Two of these hold down a robot's disinfectant tank, which weighs 8.6 kg filled.

Heights are from the steel plate that carries everything, widths from the tank's centre line.

- The tank is 200 mm wide. Its top has a groove for each strap, 24.4 mm wide and 2 mm deep, with its floor at 185.6 mm.
- The tank stands in a leak tray 30 mm high, which reaches 110 mm to each side at its rim. The strap must not touch the tray.
- The plate has M5 threads 135 mm to each side.
- Frame posts begin at 163 mm.
- Braking at 1.5 m/s² must not shift the tank.
- Disinfectant may drip on the strap.
- 100 a year.

Drips of disinfectant decide the material: stainless 304, which needs no coating. The strap is laser cut from 1.5 mm sheet and bent four times, the feet first.

Upright legs beside the tank would run into the tray, which is wider than the tank. The legs therefore splay, from 101 mm at the top to 122 mm at the feet. At the tray's rim they pass about 8 mm outside it. The feet end at 144 mm, short of the posts, with a 5.5 mm hole for each screw.

The strap is 24 mm wide, so it lies in the tank's groove with 0.2 mm each side and stops the tank from sliding along.

Braking gives 8.6 × 1.5 = 13 N, or 3.3 N for each of four legs. Edgewise that is 3.3 × 187 / 144 = 4 MPa, so thin sheet is enough.

The model, in FreeCAD:

```python
"""Tank strap."""

import FreeCAD as App
import Part
from FreeCAD import Vector
import math


def both(*spots):
    """Each spot and its mirror image in x."""
    return [(side * x, y) for x, y in spots for side in (1, -1)]


CLEAR = {2.5: 2.9, 3: 3.4, 4: 4.5, 5: 5.5, 6: 6.6, 8: 9}
TANK = (200, 240, 185)
TRAY_T = 2.6
STRAP_X = 135


def holes(shape, d, spots, span):
    """Cut round holes along z; a spot gives x and y."""
    tools = [Part.makeCylinder(d / 2, span[1] - span[0], Vector(x, y, span[0])) for x, y in spots]
    return shape.cut(tools)


def rounded(points, radii):
    """A face in the outline of the points, each corner rounded to its radius; the first corner is sharp."""
    edges = []
    at = points[0]
    for i in range(1, len(points)):
        p, r = points[i], radii[i]
        if r == 0:
            edges.append(Part.makeLine(at, p))
            at = p
            continue
        u = (points[i - 1] - p).normalize()
        v = (points[(i + 1) % len(points)] - p).normalize()
        half = u.getAngle(v) / 2
        reach = r / math.tan(half)
        start, end = p + u * reach, p + v * reach
        middle = p + (u + v).normalize() * (r / math.sin(half) - r)
        edges.append(Part.makeLine(at, start))
        edges.append(Part.Arc(start, middle, end).toShape())
        at = end
    edges.append(Part.makeLine(at, points[0]))
    return Part.Face(Part.Wire(edges))


def folded(t, *corners):
    """The section of bent sheet in XZ: one face runs through the corners, the metal lies to its left, the inside radius is t."""
    normal = Vector(0, -1, 0)
    near = [Vector(x, 0, z) for x, z in corners]
    left = [normal.cross((b - a).normalize()) for a, b in zip(near, near[1:])]
    far = [p + (m + n) * (t / (1 + m.dot(n))) for p, m, n in zip(near, left[:1] + left, left + left[-1:])]
    near_radii, far_radii = [0], [0]
    for m, n in zip(left, left[1:]):
        near_is_outside = m.cross(n).dot(normal) > 0
        near_radii.append(2 * t if near_is_outside else t)
        far_radii.append(t if near_is_outside else 2 * t)
    near_radii.append(0)
    far_radii.append(0)
    return rounded(near + far[::-1], near_radii + far_radii[::-1])


def make_tank_strap():
    top, shoulder, leg = TRAY_T + TANK[2] - 2, TANK[0] / 2 + 1, STRAP_X - 13
    section = folded(1.5, (-STRAP_X - 9, 0), (-leg, 0), (-shoulder, top), (shoulder, top), (leg, 0), (STRAP_X + 9, 0))
    strap = section.translated(Vector(0, -12, 0)).extrude(Vector(0, 24, 0))
    return holes(strap, CLEAR[5], both((STRAP_X, 0)), (0, 1.5))


result = make_tank_strap()
Part.show(result)
```
